Oil at 72 bar has to pass through the 2 mm steel lid of a tank. Your piece is the fitting in the lid, with a port at each end.

Datum is the lid's upper face. The hole in the lid is 12.5 mm, and a thin M12 × 1 nut, 4 mm high, clamps the fitting from below. From below also comes a 4 mm steel tube with an olive and an M8 × 1 nut; the tube's end must stop 0.5 mm below the datum, 12.5 mm inside the fitting. On top, a push-in elbow with a 1/8 inch pipe thread is screwed in, which needs a G1/8 port with 8.5 mm of thread. The fitter must be able to hold the piece against that torque.

Above the lid, the nearest part is 17 mm from the axis. 1,500 a year.

The piece must be held by a spanner and bored from both ends, so it is turned from 17 mm hexagon bar, in free-cutting steel with zinc plating.

The hexagon sits on the lid and is 14 mm high. That holds the G1/8 thread and its drill's point, and leaves 3.6 mm of steel beside the thread at the flats. It also gives the spanner a good grip while the elbow is tightened.

Below, an M12 × 1 stud reaches 13 mm down, through 2 mm of lid and 4 mm of nut. Its end has the port for the tube: M8 × 1, a 60° cone for the olive and a 4.1 mm hole, 12.5 mm deep, so the tube stops 0.5 mm under the datum. The wall between the two threads is about 1.3 mm.

The ports nearly meet in the middle, and a 2.5 mm hole joins them.

The part in CadQuery (millimetres):

```python
"""Bulkhead."""

from math import cos, radians, tan
import cadquery as cq

M8 = (8, 1)
M12 = (12, 1)
G18, G18_CORE, G18_DEEP, G18_DRILLED = (9.73, 0.907), 8.8, 8.5, 11  # G1/8 port, ISO 228
OIL_HOLE = 2.5
TUBE_HOLE, TUBE_TAPPED, TUBE_DRILLED, TUBE_STOP, TUBE_CONE = 4.1, 7, 8.5, 12.5, 60  # M8x1 port for 4 mm tube, DIN 3854
BULKHEAD_AF = 17
BULKHEAD_H = 14
BULKHEAD_L = 13


def turned(*corners):
    """Solid turned about Z from (diameter, z) corners."""
    return (
        cq.Workplane("XZ")
        .polyline([(d / 2, z) for d, z in corners])
        .close()
        .revolve(360, (0, 0), (0, 1))
    )


def corner_break(flats):
    """A hexagon's corners turned off at 30 degrees: face diameter, corner diameter, height."""
    return 0.98 * flats, 1.16 * flats, 0.09 * flats * tan(radians(30))


def hex_head(flats, z0, z1):
    face, across, rise = corner_break(flats)
    blank = turned((0, z0), (face, z0), (across, z0 + rise), (across, z1 - rise), (face, z1), (0, z1))
    hexagon = cq.Workplane("XY", origin=(0, 0, z0)).polygon(6, flats / cos(radians(30))).extrude(z1 - z0)
    return hexagon.intersect(blank)


def root(thread):
    return thread[0] - 1.4 * thread[1]


def stud(thread, shoulder, tip):
    """Corners of an outside thread from its shoulder to its chamfered tip."""
    d, way, lead = thread[0], 1 if tip > shoulder else -1, 0.7 * thread[1]
    return [(d, shoulder), (d, tip - way * lead), (root(thread), tip)]


def tapped(d, core, deep, core_deep, point=118):
    """Cutter for a blind tapped hole, down from z = 0."""
    tip = core_deep + core / 2 / tan(radians(point / 2))
    return turned((0, 0), (d, 0), (d, -deep), (core, -deep), (core, -core_deep), (0, -tip))


def pipe_port():
    return tapped(G18[0], G18_CORE, G18_DEEP, G18_DRILLED)


def tube_port():
    port = tapped(M8[0], M8[0] - M8[1], TUBE_TAPPED, TUBE_DRILLED, TUBE_CONE)
    return port.union(cq.Workplane("XY").circle(TUBE_HOLE / 2).extrude(-TUBE_STOP))


bulkhead = (
    hex_head(BULKHEAD_AF, 0, BULKHEAD_H)
    .union(turned((0, 0), *stud(M12, 0, -BULKHEAD_L), (0, -BULKHEAD_L)))
    .faces(">Z")
    .workplane(origin=(0, 0, BULKHEAD_H))
    .hole(OIL_HOLE)
    .cut(pipe_port().translate((0, 0, BULKHEAD_H)))
    .cut(tube_port().rotate((0, 0, 0), (1, 0, 0), 180).translate((0, 0, -BULKHEAD_L)))
)

result = bulkhead
```
